Design the middle piece of a reel's crank grip, which lies crosswise on a metal stem and turns on it. Datum: the crossing of the grip's long axis and the stem's axis; heights run outward along the stem.

- Stem: 9.5 mm across up to height -10.45, then a 6.5 mm journal up to 4.55.
- An M4 screw in the journal's end, head 8 mm across and 3.1 high, keeps the grip on. It must not touch the hand.
- An end cap closes each side 19 mm from the stem's axis. The caps have spigots 14.9 mm across and 5 long, to be glued, and measure 21.6 mm outside at the joint.
- The grip must suit a wet hand and be no more than 28 mm thick.
- Load 100 N across the stem; sea water; dark colour.
- 20,000 a year.

A grip for wet hands wants to be thick, but a solid lump of that size moulds badly. So this piece is cored from both ends and the caps close it. It is black phenolic, compression-moulded, with slides for the end sockets.

- Outside it is a barrel, 25 mm thick in the middle, with shallow grooves for grip. One groove falls on each joint and hides it.
- The sockets are 15 mm across and 11 deep, tapering to 14.6 so the slides draw. They leave about 3 mm of wall at the joint.
- The bearing bore tapers from 7.0 to 6.7 mm over 14.7 mm of length, 0.3 less than the journal, so the screw can't clamp the grip. Pressure is 100 / (6.5 × 14.7), about 1 MPa.
- A recess at the bottom takes in the end of the stem. A 9 mm well at the top sinks the screw's head nearly 5 mm below the surface.

The part in CadQuery (millimetres):

```python
"""Knob."""

from math import cos, radians, sin
import cadquery as cq

stem_d = 9.5
journal_d = 6.5
journal_l = 15
knob_socket = 15
knob_l, knob_d, knob_end, knob_rings, knob_seat = 67, 25, 9.5, (12, 19), 10.3


def torpedo():
    """The knob's body, along X."""
    neck_x = knob_l / 2 - knob_end + knob_end * cos(radians(76))
    neck_y = knob_end * sin(radians(76))
    section = (
        cq.Sketch()
        .arc((neck_x, neck_y), (0, knob_d / 2), (-neck_x, neck_y))
        .segment((-neck_x, 0))
        .segment((neck_x, 0))
        .close()
        .assemble()
        .push([(s * x, knob_d / 2 - (knob_d / 2 - neck_y) * (x / neck_x) ** 2 + 0.25) for x in knob_rings for s in (1, -1)])
        .circle(0.55, mode="s")
        .reset()
    )
    return cq.Workplane("XY").placeSketch(section).revolve(360, (0, 0, 0), (1, 0, 0))


knob_seam, knob_floor = knob_rings[1], journal_l - knob_seat - 0.3


def knob_bore():  # the stem's seat, the bearing and the screw's room
    return (
        cq.Workplane("XZ")
        .polyline([
            (0, -knob_d), (stem_d / 2 + 0.45, -knob_d), (stem_d / 2 + 0.2, -knob_seat), (journal_d / 2 + 0.25, -knob_seat),
            (journal_d / 2 + 0.1, knob_floor), (4.5, knob_floor), (4.9, knob_d), (0, knob_d),
        ])
        .close()
        .revolve(360, (0, 0, 0), (0, 1, 0))
    )


def knob_hollow():  # cores out one end of the knob, along X
    return (
        cq.Workplane("XY")
        .polyline([(8, 0), (8, knob_socket / 2 - 0.2), (knob_seam, knob_socket / 2), (knob_seam, 0)])
        .close()
        .revolve(360, (0, 0, 0), (1, 0, 0))
        .faces("<X").edges().fillet(1.5)
    )


knob = (
    torpedo()
    .intersect(cq.Workplane("XY").box(2 * knob_seam, 2 * knob_d, 2 * knob_d))
    .cut(knob_bore())
    .cut(knob_hollow())
    .cut(knob_hollow().mirror("YZ"))
)

result = knob
```
